This shaft holds a breaker's trip latch, and lets it go when turned a few degrees. Datum: the shaft's axis and middle; x along it, y rearward, z up.

- Bearings: two drawn-cup needle bearings, bore 8 mm, from x = 27 to 35 on each side. The needles run on the shaft itself.
- Latch: 6 mm wide, in the middle, pivoted at y 47, z 33. Its nose rests on the shaft at y 3.4, z −4.9 and sweeps a radius of 57.9 mm.
- Load: up to 1,260 N from the nose, toward the axis.
- Turning the rear side downward must free the latch; 16.5° are available, with 1.8 N m.
- A trip paddle is screwed on from the front by two M4 at x = ±9.5. It sits 3 mm before the axis, from x = 5.5 to 23.5 on both sides.
- 3,000 a year.

The nose touches 6 mm from the axis, so the body is 12 mm across. In the middle an 8 mm long flat turns it into a half moon that lets the latch by.

The axis is 57.4 mm from the latch's pivot, and the nose sweeps 57.9. A flat through the axis would never clear it, so this one goes 1 mm past. At rest the round overlaps the nose by 5.5°.

That leaves a segment 5 mm high. 1,260 N x 62 mm / 4 = 19.5 N m bends it, mostly along its chord, with about 440 MPa at the flat's corner. That, and the sliding nose, call for case-hardened 16MnCr5 with its strong core. Friction at the nose takes 0.15 x 1,260 N x 6 mm = 1.1 N m of the 1.8 available.

The shaft is turned at both ends, flatted for latch and paddle, tapped M4 and hardened. Then its 8 mm journals are ground to 7.99 mm for the needles.

Only the inside corners of the latch's flat are rounded. Those of the paddle's seats and the journals' shoulders are drawn sharp, and could crack in hardening. This must change: the seats need 0.5 mm radii, and 0.5 mm more length at each end to keep these off the paddle. Each journal needs a rounded relief at its shoulder, 1 mm wide and 0.2 mm deep, which also lets the grinding wheel run out.

CAD program (OpenSCAD, mm):

```openscad
// Trip shaft, drawn along z: here x is rearward and y is up.
// LATCH_PIVOT and TRIP_SHAFT are the brief's (y, z), but from the breaker's own datum: only the way from one to the other counts.

$fn = 96;

SIDES = [-1, 1];
PLAY = 0.2;  // from each shoulder to its bearing, and from each end of the shaft to the bearing's outer end
SLIP = 0.1;  // to spare at each end of the paddle's seats
EDGE = 0.3;  // chamfer on the ends of turned pieces
QUENCH_R = 0.5;  // inside corners at the ends of the latch's flat
PLATE_X = 30;
PLATE_T = 5;
PLATE_OUT = PLATE_X + PLATE_T;
PIN_D = 12;
LATCH_PIVOT = [82, 263];
TRIP_SHAFT = [35, 230];
BITE = 5.5;  // degrees by which a release shaft overlaps its latch
HALF_MOON = 1;  // depth of its flat past the axis
PADDLE_X = [5.5, 23.5];
PADDLE_SCREW_X = 9.5;
PADDLE_SCREW_D = 4;
PADDLE_SEAT = 3;
NEEDLE_BEARING_L = 8;  // width
NEEDLE_X = PLATE_OUT - NEEDLE_BEARING_L;
NEEDLE_JOURNAL = 7.99;

function heading(a, b) = atan2(b[1] - a[1], b[0] - a[0]);

TRIP_MOON = [heading(LATCH_PIVOT, TRIP_SHAFT) + BITE + asin(2 * HALF_MOON / PIN_D), -4, 4];  // the side that stays, and from where to where

// The round piece along z. Both ends are chamfered.
module turned() {
    r = NEEDLE_JOURNAL / 2;
    end = PLATE_OUT - PLAY;
    shoulder = NEEDLE_X - PLAY;
    rotate_extrude()
        polygon([
            [0, -end],
            [r - EDGE, -end],
            [r, -end + EDGE],
            [r, -shoulder],
            [PIN_D / 2, -shoulder],
            [PIN_D / 2, shoulder],
            [r, shoulder],
            [r, end - EDGE],
            [r - EDGE, end],
            [0, end]
        ]);
}

// The flat that lets a latch pass.
module half_moon(keep, x0, x1) {
    rotate([0, 0, keep])
        rotate([90, 0, 0])
            linear_extrude(2 * PIN_D, center = true)
                offset(r = QUENCH_R)
                    offset(delta = -QUENCH_R)
                        translate([-PIN_D, x0])
                            square([PIN_D + HALF_MOON, x1 - x0]);
}

difference() {
    turned();
    half_moon(TRIP_MOON[0], TRIP_MOON[1], TRIP_MOON[2]);
    for (s = SIDES) {
        // the paddle's seats
        translate([-8, -8, s > 0 ? PADDLE_X[0] - SLIP : -PADDLE_X[1] - SLIP])
            cube([8 - PADDLE_SEAT, 16, PADDLE_X[1] - PADDLE_X[0] + 2 * SLIP]);
        translate([0, 0, s * PADDLE_SCREW_X])
            rotate([0, 90, 0])
                cylinder(d = PADDLE_SCREW_D, h = 16, center = true);
    }
}
```
